- Carries cables along the side of an aluminium crane beam, high above a work cell; two a year.
- The beam's side has slots for M8 slot nuts. The one to use runs 83 above the beam's underside.
- The duct must not hang below the beam.
- Free length between the trolley straps on that side: 3260. At least 2300 is to be covered.
- Cables are laid in from above, in a bundle up to 65 × 65, up to 4 kg per metre.
- Dry, indoors.

Laying cables in from above calls for a channel that is open at the top. I take extruded aluminium, 80 × 80 and 2 thick, sawn to 2360. That is 76 clear inside, and an M8 screw head takes 8 of it, so the bundle still fits. The piece weighs 472 mm² × 2360 mm × 2.7 g/cm³ = 3 kg, light enough to hold up with one hand while the first screw goes in.

Three 9 mm holes, 1100 apart, lie 53 above the duct's underside. With the slot at 83 this puts the duct 30 above the beam's underside. Duct and cables weigh about 12.5 kg, some 40 N a screw on average. The slot nuts slide, so the holes need no exact pitch.

CAD program (build123d, mm):

```python
"""Cable duct: x along the beam, the beam's side at y = 0, z from the duct's underside, which lies 30 above the beam's."""

from build123d import *

FRONT = (0, -1, 0)
CLEAR = {4: 4.5, 5: 5.5, 6: 6.6, 8: 9, 10: 11, 12: 13.5, 16: 17.5}  # ISO 273 medium
HANGING = (Align.CENTER, Align.CENTER, Align.MAX)


def row(count, pitch, middle=0):
    return [middle + (k - (count - 1) / 2) * pitch for k in range(count)]


PROFILE_SLOTS = (35, 59, 83, 107)
DUCT_L = 2360
DUCT_W = 80
DUCT_H = 80
DUCT_T = 2
DUCT_Z = 30
DUCT_HOLES = row(3, 1100)


def drill(points, out, diameter, depth):
    """Holes into the face that looks toward out. A hole of a thread's size is tapped."""
    with Locations(*[Plane(origin=p, z_dir=out) for p in points]):
        Cylinder(diameter / 2, depth, align=HANGING, mode=Mode.SUBTRACT)


def outline(points, radius=0):
    """A face through the points, with rounded corners."""
    turn = sum(a[0] * b[1] - a[1] * b[0] for a, b in zip(points, points[1:] + points[:1]))
    face = Face(Wire.make_polygon(points if turn > 0 else points[::-1]))
    return face.fillet_2d(radius, face.vertices()) if radius else face


with BuildPart() as duct:
    section = [(0, 0), (0, DUCT_H), (-DUCT_T, DUCT_H), (-DUCT_T, DUCT_T), (DUCT_T - DUCT_W, DUCT_T), (DUCT_T - DUCT_W, DUCT_H), (-DUCT_W, DUCT_H), (-DUCT_W, 0)]
    extrude(Plane.YZ * outline(section), DUCT_L / 2, both=True)
    drill([(x, -DUCT_T, PROFILE_SLOTS[2] - DUCT_Z) for x in DUCT_HOLES], FRONT, CLEAR[8], DUCT_T)

result = duct.part
```
